Two equal pins, one from each side, hang a robot's wrist housing on the end of its forearm. 600 a year.

1. Datum is the housing's outer face, a machined pad about 100 mm across. A 55 mm bore runs 34 mm inward from it.
2. The forearm's head starts 37 mm in. It holds a seal for a 55 mm shaft from 37.5 to 45.5 mm and a tapered roller bearing, 45 mm bore and 20 wide, from 48.5 to 68.5 mm.
3. The pin seats the bearing's inner ring. Sheets of about 1 mm adjust the preload.
4. The levelling rod pulls well outside the bearings, so one pin can see 63 kN at the drives' peak.
5. Fresh grease must reach the space behind the bearing from outside. The seal's lip faces outward.
6. It must be removable without hammering. The housing will be tapped to suit.

At 63 kN the bearing's middle lies about 24.5 mm inside the housing wall, so the 55 mm shank sees 63,000 · 24.5 / 16,300 = 95 MPa. Quenched and tempered 42CrMo4 has ample reserve and takes a good ground surface for the seal. The shape is round throughout: turning, then grinding.

A 45 mm journal, 20 long, ends at the step that pushes the inner ring. Before the full shank, a cone from 52 mm over 4 mm eases the seal's lip open during assembly.

A flange 102 across and 12 thick takes eight sunk M6 screws on an 84 mm circle. Shims go under it, and two M6 threads press the pin out.

The grease way runs lengthwise, 16 mm off the axis. It is 5 mm from the nipple and 6.5 mm from the inner end, each drilled 46 deep so that they overlap. A raised centre, 68 across and 8 high, carries the nipple.

The part in CadQuery (millimetres):

```python
"""Wrist pin.

z = 0 is the underside of the flange, and z points outward; the housing's outer face lies at z = -1, under the shims.
"""

import cadquery as cq

SLIP = 0.04
CLEAR = {3: 3.4, 4: 4.5, 5: 5.5, 6: 6.6, 8: 9, 10: 11, 12: 13.5, 16: 17.5}
HEAD = {3: 5.5, 4: 7, 5: 8.5, 6: 10, 8: 13, 10: 16, 12: 18, 16: 24}

# bore, od, width
WRIST_BEARING, WRIST_SEAL = (45, 75, 20), (55, 80, 8)  # 32009
SHIM_T = 1
SEAL_GAP = 3
SEAL_SUNK = 0.5
EYE_PAD = 3
SEAL_LEAD, SEAL_LEAD_L = 1.5, 4  # cone on the pin's shank, which opens the seal's lip as the pin goes in
NIPPLE_D = 6
NIPPLE_THREAD = 8
GREASE_D = 5
OUTLET_D = 6.5
FORE_HALF = 52
FORE_EYE_HALF = FORE_HALF + EYE_PAD
# radius, start angle, angle, count
WRIST_FLANGE_R, WRIST_FLANGE_T, WRIST_SCREWS = 51, 12, (42, 0, 360, 8)
WRIST_JACKS = (42, 22.5, 360, 2)
WRIST_NIPPLE = (0, 16)
WRIST_FACE = 92
WRIST_WAY = 46

bearing_bore, _, bearing_width = WRIST_BEARING
seal_bore, _, seal_width = WRIST_SEAL

# The inner end of a flanged pin: bearing seat, then the shank that the lip seal runs on.
pivot_depth = SEAL_SUNK + seal_width + SEAL_GAP + bearing_width
end = -SHIM_T - (WRIST_FACE - FORE_EYE_HALF) - pivot_depth
step, shank = end + bearing_width, (seal_bore - SLIP) / 2
top = WRIST_FLANGE_T + 8

pin = (
    cq.Workplane("XZ")
    .polyline([
        (0, end),
        (bearing_bore / 2 - 1, end),
        (bearing_bore / 2, end + 1),
        (bearing_bore / 2, step),
        (seal_bore / 2 - SEAL_LEAD, step),
        (shank, step + SEAL_LEAD_L),
        (shank, 0),
        (WRIST_FLANGE_R, 0),
        (WRIST_FLANGE_R, WRIST_FLANGE_T - 1),
        (WRIST_FLANGE_R - 1, WRIST_FLANGE_T),
        (34, WRIST_FLANGE_T),
        (34, top - 3),
        (34 - 3, top),
        (0, top),
    ])
    .close()
    .revolve(360, (0, 0), (0, 1))
)

# Screws and jacking holes in the flange
pin = (
    pin.copyWorkplane(cq.Workplane("XY", origin=(0, 0, WRIST_FLANGE_T)))
    .polarArray(*WRIST_SCREWS)
    .cboreHole(CLEAR[6], HEAD[6] + 1, 6 + 0.5, WRIST_FLANGE_T)
    .polarArray(*WRIST_JACKS)
    .hole(6, WRIST_FLANGE_T)
)

# Grease way from the nipple
pin = (
    pin.copyWorkplane(cq.Workplane("XY", origin=(0, 0, top)))
    .pushPoints([WRIST_NIPPLE])
    .hole(NIPPLE_D, NIPPLE_THREAD)
    .pushPoints([WRIST_NIPPLE])
    .hole(GREASE_D, WRIST_WAY)
)

# A blind hole that ends in the drill's point.
outlet = (
    cq.Workplane("XZ", origin=(*WRIST_NIPPLE, end))
    .polyline([
        (0, 0),
        (OUTLET_D / 2, 0),
        (OUTLET_D / 2, WRIST_WAY),
        (0, WRIST_WAY + 0.3 * OUTLET_D),
    ])
    .close()
    .revolve(360, (0, 0), (0, 1))
)

result = pin.cut(outlet)
```
